The rear half of a tilting display housing, on the front of a field instrument. From the hinge axis, x runs along it, y backward and z up. The front half meets it at y = 0 over x = ±69, z = −90 to −9, with 6 mm corners. 2.2 mm tapping screws arrive from the front at (x, z) = (0, −5), (±63, −16), (±63, −70) and (±33, −85), reaching y = 5.5; two go forward from behind at (±17.5, −8). The display, 116 × 68 mm, has its back at y = 0 and its middle at z = −46. Fixed knuckles of 7 mm radius leave x = ±27 free. From each side a 5 mm shaft with flats at y = ±2 reaches x = ±15.4. It turns a plate at x = ±21.9 to ±23.9, spanning y = ±5 and z = −11.5 to 4.5, with 0.3 N m. A lead's plug needs 6 × 3.4 mm at (−9.5, −3). 8,000 a year.

The shell protects the display and takes half of the hinge torque. It is moulded in PC-ABS, 8 mm deep with 2 mm walls and 3 degrees of draft on the sides, so it pulls straight off the tool.

Half a knuckle of 7 mm radius continues the fixed ones, with 0.3 mm free at each end. It is hollow, and its flat inner face at y = 5 bears on the torque plates. With a lever of about 10 mm, 0.3 N m becomes 30 N on plastic faces, where a bare 5 mm shaft would load them far harder. Slots 2 mm deep take the flatted shafts.

Seven 5 mm bosses with 1.75 mm pilots take the front screws. Sunk seats in the knuckle take the two from behind, close to the torque. Two 1.4 mm ribs reach y = 0 and back the display against a pressing finger. A slot in the knuckle passes the lead's plug.

The part in FreeCAD (millimetres):

```python
"""Monitor back."""

import math

import FreeCAD as App
import Part
from FreeCAD import Vector

MONITOR_R = 7
KNUCKLE_X = 26.7
MONITOR_X = 69
MONITOR_H = (-90, -9)
MONITOR_BACK = 8
DISPLAY_LEAD = (10, 97)
MONITOR_SCREWS = [(0, -5), (-63, -16), (63, -16), (-63, -70), (63, -70), (-33, -85), (33, -85)]
NECK_SCREWS, NECK_SEAT = [(-17.5, -8), (17.5, -8)], 4.8  # from behind
PILOT = 1.75
RIB_ROOT = 0.5


def pegs(points, y, d, length, draft=1):
    """Drafted pegs from height y down along -Y."""
    tip = d / 2 - length * math.tan(math.radians(draft))
    return [
        Part.makeCone(d / 2, tip, length, Vector(x, y, z), Vector(0, -1, 0)) for x, z in points
    ]


def block(points, width, height, start, end, draft=1):
    """Drafted blocks, full size at y = start and narrower at y = end."""
    x, z = width / 2, height / 2
    t = abs(end - start) * math.tan(math.radians(draft))
    (y1, x1, z1), (y2, x2, z2) = sorted([(start, x, z), (end, x - t, z - t)])
    wedge = Part.makeWedge(-x1, y1, -z1, -z2, -x2, x1, y2, z1, z2, x2)
    return [wedge.translated(Vector(px, 0, pz)) for px, pz in points]


def back_face(shape):
    """The face furthest along +Y."""
    return max(shape.Faces, key=lambda f: f.CenterOfMass.y)


def tray(inset, depth, r):
    """The monitor's outline moved inward, with rounded corners and drafted walls."""
    height = MONITOR_H[1] - MONITOR_H[0]
    tip = r - depth * math.tan(math.radians(3))
    # centres of the corners
    x = MONITOR_X - inset - r
    z = height / 2 - inset - r
    tall = Part.makeWedge(-x, 0, -z - r, -z - tip, -x, x, depth, z + r, z + tip, x)
    wide = Part.makeWedge(-x - r, 0, -z, -z, -x - tip, x + r, depth, z, z, x + tip)
    quarter = Part.makeCone(r, tip, depth, Vector(0, 0, 0), Vector(0, 0, 1), 90)
    quarter = quarter.rotated(Vector(0, 0, 0), Vector(1, 0, 0), -90)
    corners = [
        quarter.rotated(Vector(0, 0, 0), Vector(0, 1, 0), 90 * i).translated(
            Vector(sx * x, 0, sz * z)
        )
        for i, (sx, sz) in enumerate([(1, -1), (-1, -1), (-1, 1), (1, 1)])
    ]
    solid = tall.multiFuse([wide] + corners).removeSplitter()
    return solid.translated(Vector(0, 0, sum(MONITOR_H) / 2))


def neck(r, x):
    """Half of the knuckle, with drafted ends."""
    ends = block([(0, -2)], 2 * x, 22, 0, 9)[0]
    mid = 0.01 + (r - 0.01) * math.sqrt(0.5)
    a, b, c, d, e = [
        Vector(-x - 1, py, pz) for py, pz in [(-1, -12), (r, -12), (r, 0.01), (0.01, r), (-1, r)]
    ]
    profile = Part.Wire(
        [
            Part.LineSegment(a, b).toShape(),
            Part.LineSegment(b, c).toShape(),
            Part.Arc(c, Vector(-x - 1, mid, mid), d).toShape(),
            Part.LineSegment(d, e).toShape(),
            Part.LineSegment(e, a).toShape(),
        ]
    )
    return Part.Face(profile).extrude(Vector(2 * (x + 1), 0, 0)).common(ends)


def monitor_shell(depth):
    """One half of the monitor, with its half of the knuckle and the seats of the hinge shafts."""
    cavity = tray(2, depth - 2, 4)
    cavity = cavity.makeFillet(0.8, back_face(cavity).Edges)
    inner = neck(MONITOR_R - 1, KNUCKLE_X)
    webs = [inner.common(web) for web in block([(-17.1, -2), (17.1, -2)], 2.2, 16, 6, 0)]
    seats = [Part.makeBox(13, 2, 5, Vector(x - 6.5, 0, -2.5)) for x in (-21.5, 21.5)]
    shell = tray(0, depth, 6)
    shell = shell.makeChamfer(1, back_face(shell).Edges)
    shell = shell.fuse(neck(MONITOR_R, KNUCKLE_X)).removeSplitter()
    shell = shell.cut(cavity)
    shell = shell.cut(neck(MONITOR_R - 2, KNUCKLE_X - 2.5))
    shell = shell.multiFuse(webs).removeSplitter()
    for seat in seats:
        shell = shell.cut(seat)
    return shell


back = monitor_shell(MONITOR_BACK)

# screw posts and their pilot holes
back = back.multiFuse(pegs(MONITOR_SCREWS, 6.5, 5, 6.5)).removeSplitter()
back = back.multiFuse(block([(-33, -87.5), (33, -87.5)], 4, 3, 6.5, 0)).removeSplitter()
for i, (x, z) in enumerate(MONITOR_SCREWS):
    depth = 5.9 if i == 0 else 6
    back = back.cut(Part.makeCylinder(PILOT / 2, depth, Vector(x, 0, z), Vector(0, 1, 0)))

# neck screws
back = back.multiFuse(pegs(NECK_SCREWS, 6.2, 8.4, 6.2)).removeSplitter()
for peg in pegs(NECK_SCREWS, 9, 5, 9 - NECK_SEAT) + pegs(NECK_SCREWS, 9, 2.7, 9):
    back = back.cut(peg)

# passes the display lead's plug
plug = Part.makeBox(6, 4, 3.4, Vector(-DISPLAY_LEAD[0] + 0.5 - 3, 4, -3 - 1.7))
plug = plug.makeFillet(1, [e for e in plug.Edges if abs(e.tangentAt(e.FirstParameter).y) > 0.9])
back = back.cut(plug)

# ribs behind the display
floor = MONITOR_BACK - 2
back = back.multiFuse(block([(0, -22), (0, -70)], 100, 1.4, floor, 0, 0.6)).removeSplitter()
roots = []
for edge in back.Edges:
    c = edge.CenterOfMass
    if abs(c.x) < 51 and abs(c.y - floor) < 0.01 and -75 < c.z < -20:
        roots.append(edge)
back = back.makeFillet(RIB_ROOT, roots)

result = back
Part.show(result)
```
